One part must align the motor, gear and output bearing of a robot's wrist joint. Depths run inward from the arm housing's mouth.

- Housing: 65.5 mm bore to a seat at 19, then 55.2 mm, smooth to 29.5 for a seal. Eight M2.5 screws on a 60.2 mm circle, at 30° pitch without 0°, 90°, 180° and 270°; 2.5 mm dowel at 15°.
- Bearing cap: lands at 8; M2.5 screws at those four free places.
- Output bearing: 55 mm outside, from 6 to 16.
- Gear ring: 50 mm outside, 36.5 to 42.5; six M3 × 12 screws on a 44 mm circle, from the front.
- Rotor bearing: 26 mm outside, 44 to 49.
- Stator: 50 mm outside, 53.7 to 61.7, bonded; windings 4 mm longer each way.
- Rear housing: 50.54 mm spigot, pressed in, 66.7 to 76.4; four radial M2.5 screws at 72.4, at 70°, 110°, 250° and 290°.
- Gear ring and rotor bearing coaxial within 0.01 mm; 30 N m; 1,500 yearly.

The rotor must run on the gear's axis, so one sleeve holds all the seats. It is turned in two chuckings from 7075, whose strength suits the thin wall and small threads.

From the front it is bored for the output bearing and the gear ring. From the rear, one chucking bores the seats of rotor bearing and stator and the pilot for the rear housing. The pilot is 50.5 mm, wider than the stator's 50.05, so the stator's glue is not smeared across it on the way in.

A web about 6 mm thick parts gear from motor. It carries the gear ring's threads. The rotor bearing is bonded in its middle, aligned by a mandrel in the gear ring's seat.

The body is 55 mm outside, which leaves 2.5 mm of wall round the gear ring. An O-ring groove only 0.65 mm deep lies at 24 mm, within the housing's smooth bore. The front flange takes the screws.

The model, in CadQuery:

```python
"""Small motor carrier: z = 0 is the arm housing's mouth, and depths inward run toward -z."""

import math
import cadquery as cq

PITCH = {2: 0.4, 2.5: 0.45, 3: 0.5, 4: 0.7, 5: 0.8, 6: 1}
CLEAR = {2: 2.4, 2.5: 2.9, 3: 3.4, 4: 4.5, 5: 5.5, 6: 6.6}
SUNK_HEAD, SUNK_BY = 2.24, 0.25  # countersunk head over thread; its depth under a round face
LEAD, SMALL_LEAD = 0.5, 0.3  # lead-in chamfers
SLIP, BEARING_BOND, BOND = 0.03, 0.02, 0.05  # fits on the diameter


class SMALL:
    """J4, J5 and J6"""
    mouth, body = 65.5, 55  # the carrier's flange and body
    mount_screw, tie_screw, mount_places, mount_r, mount_dowel = (2.5, 20), (2.5, 10), 12, 30.1, (2.5, 8)
    main = (30, 55, 10)  # crossed roller bearing in an H7 seat
    spline, spline_width, teeth_d, cup, cup_gap = 50, 6, 35.56, 18.5, 2  # strain wave cup set 14
    spline_screw, spline_screws, spline_screw_r = (3, 12), 6, 22
    bearing = (17, 26, 5)  # 6803
    stator, stack, winding, stator_rim = 50, 8, 4, 1.6  # frameless motor 50 x 8
    end_pilot, end_screw = 50.5, (2.5, 6)  # brake housing


CAP_RIM = -3
CARRIER_FRONT = -8
MAIN_FRONT = -6
BODY_GROOVE = (1.3, 0.65)
MAGNET_OVER = 2
TIES, END_SCREW_ANGLES = 4, (70, 110, 250, 290)


def circle(r, count, start=0):
    return [(r * math.cos(a), r * math.sin(a)) for a in (math.radians(start + 360 * k / count) for k in range(count))]


j = SMALL

# stations along the cartridge, from the mouth inward
j.main_back = MAIN_FRONT - j.main[2]
j.seat = j.main_back - 3
j.groove = j.seat - 5
j.cup_face = j.main_back - j.cup_gap
j.tie_tap = j.tie_screw[1] - CAP_RIM + CARRIER_FRONT + 1
j.bearing_seat = (j.bearing[1] + BEARING_BOND) / 2
j.spline_front = j.cup_face - j.cup
j.spline_back = j.spline_front - j.spline_width
j.front_bearing = j.spline_back - 1.5
j.wall_back = j.front_bearing - j.bearing[2]
j.stack_front = j.wall_back - 0.7 - j.winding
j.stack_back = j.stack_front - j.stack
j.rotor_back = j.stack_back - MAGNET_OVER
j.rear_bearing = j.rotor_back - 0.5
j.rear_back = j.rear_bearing - j.bearing[2]
j.floor_front, j.floor_back = j.stack_back - j.winding - 1, j.rear_back - 1
j.end_screw_z = j.floor_back - 2.2
j.carrier_back = j.end_screw_z - j.end_screw[0] - 1.5
j.tie_at = circle(j.mount_r, TIES)
j.mount_at = [p for k, p in enumerate(circle(j.mount_r, j.mount_places)) if k % (j.mount_places // TIES)]
j.dowel_at = circle(j.mount_r, 1, 180 / j.mount_places)
j.spline_at = circle(j.spline_screw_r, j.spline_screws)


def chamfered(points):
    """A profile of (r, z); a third value chamfers that corner."""
    out = []
    for k, (r, z, *size) in enumerate(points):
        for other in (points[k - 1], points[(k + 1) % len(points)]) if size else [None]:
            share = size[0] / math.dist((r, z), other[:2]) if other else 0
            out.append((r + share * (other[0] - r), z + share * (other[1] - z)) if other else (r, z))
    return out


def turned(points):
    return cq.Workplane("XZ").polyline(chamfered(points)).close().revolve(360, (0, 0, 0), (0, 1, 0))


def countersunk(d, depth):
    top = SUNK_HEAD * d / 2 + SUNK_BY
    return turned([(0, 0.1), (top + 0.1, 0.1), (CLEAR[d] / 2, CLEAR[d] / 2 - top), (CLEAR[d] / 2, -depth), (0, -depth)])


def carrier_profile(j):
    """The brake housing's pilot is bored in one chucking with the seats of stator and front bearing, and is wider than the stator, so that no glue smears it."""
    flange, body, lip, bore, pilot = (j.mouth - SLIP) / 2, j.body / 2, j.bearing[1] / 2 - 1.2, (j.stator + BOND) / 2, j.end_pilot / 2
    relief, windings, coil_room, (wide, deep) = j.teeth_d / 2 + 1, j.stator / 2 - j.stator_rim + 1, j.stack_front + j.winding + 1, BODY_GROOVE
    return [(flange, CARRIER_FRONT, SMALL_LEAD), (j.main[1] / 2, CARRIER_FRONT, SMALL_LEAD), (j.main[1] / 2, j.main_back), (j.spline / 2, j.main_back, LEAD), (j.spline / 2, j.spline_back),
            (relief, j.spline_back), (relief, j.spline_back - 0.6), (lip, j.spline_back - 0.6), (lip, j.front_bearing), (j.bearing_seat, j.front_bearing),
            (j.bearing_seat, coil_room, SMALL_LEAD), (windings, coil_room), (windings, j.stack_front), (bore, j.stack_front), (bore, j.floor_front + 1.5), (pilot, j.floor_front + 0.5),
            (pilot, j.carrier_back, SMALL_LEAD), (body, j.carrier_back, LEAD), (body, j.groove - wide / 2), (body - deep, j.groove - wide / 2), (body - deep, j.groove + wide / 2),
            (body, j.groove + wide / 2), (body, j.seat), (flange, j.seat, LEAD)]


front = cq.Workplane("XY", origin=(0, 0, CARRIER_FRONT))
spline_seat = cq.Workplane("XY", origin=(0, 0, j.spline_back))
tie_d, spline_d = j.tie_screw[0], j.spline_screw[0]

carrier = (
    turned(carrier_profile(j))
    .copyWorkplane(front)
    .pushPoints(j.mount_at)
    .hole(CLEAR[j.mount_screw[0]], CARRIER_FRONT - j.seat)
    .copyWorkplane(front)
    .pushPoints(j.dowel_at)
    .hole(j.mount_dowel[0] + SLIP, CARRIER_FRONT - j.seat)
    # a thread, with the tap drill three pitches deeper
    .copyWorkplane(front)
    .pushPoints(j.tie_at)
    .cboreHole(tie_d - PITCH[tie_d], tie_d, j.tie_tap, j.tie_tap + 3 * PITCH[tie_d])
    .copyWorkplane(spline_seat)
    .pushPoints(j.spline_at)
    .hole(spline_d, j.spline_back - j.wall_back)
)

end_hole = (
    countersunk(j.end_screw[0], (j.body - j.stator) / 2 + 1)
    .rotate((0, 0, 0), (0, 1, 0), 90)
    .translate((j.body / 2, 0, j.end_screw_z))
)
for angle in END_SCREW_ANGLES:
    carrier = carrier.cut(end_hole.rotate((0, 0, 0), (0, 0, 1), angle))

result = carrier
```
